Three belt idlers in each machine turn on ball bearings and are each held to a flat wall by one M5 screw, which can be shifted along a 5.5 mm slot to tension the belt. Design the part between screw and bearings. From the wall, the belt's middle must lie at 10.5 mm. The wheel is 18 mm wide, with a 688 bearing (8 mm bore, 5 mm wide) flush with each of its faces; their inner rings reach a diameter of 10.6 mm. A 10 mm washer lies under the screw's head. The screw clamps with about 3 kN, the belt pulls sideways with 300 N, and the wheel must still turn freely. The yearly need is 450.

If the screw clamped the bearings, 3 kN would go through their balls. The sleeve takes that force instead. It is 19.7 mm long: a 1.5 mm collar, 18 mm of wheel and 0.2 mm of float, so the washer seats on the sleeve and never on the rings.

The collar sets the belt's middle at 1.5 + 9 = 10.5 mm. Its 10.5 mm diameter stays on the inner ring, and it bridges the slot with 2.5 mm of bearing on each side.

The body is 7.98 mm, a sliding fit in the bearings, with a 5.5 mm hole for the screw. The weakest section is the chamfered end, where 19 mm² carries the clamp at 158 MPa. 303 bears that; a plastic sleeve would not. It is turned and drilled from bar in one chucking, and a 0.3 mm chamfer leads it into the bearings.

CAD program (CadQuery, mm):

```python
"""Idler sleeve."""

import cadquery as cq

SHAFT_PLAY = 0.02
PULLEY_WIDTH = 18
IDLER_COLLAR = 1.5
IDLER_FLOAT = 0.2  # an idler's screw clamps its sleeve, not its bearings
SLEEVE_LENGTH = IDLER_COLLAR + PULLEY_WIDTH + IDLER_FLOAT
SHAFT_D = 8
METRIC = {3: (0.5, 3.4, 6.5), 4: (0.7, 4.5, 8), 5: (0.8, 5.5, 10), 6: (1, 6.6, 11), 8: (1.25, 9, 15), 12: (1.75, 13.5, 20)}


collar_d = 10.5

end, d = SLEEVE_LENGTH, SHAFT_D - SHAFT_PLAY
result = (
    cq.Workplane("XY")
    .circle(collar_d / 2)
    .extrude(IDLER_COLLAR)
    .faces(">Z")
    .workplane()
    .circle(d / 2)
    .extrude(end - IDLER_COLLAR)
    .faces(">Z")
    .edges()
    .chamfer(0.3)
    .faces(">Z")
    .workplane()
    .hole(METRIC[5][1])
)
```
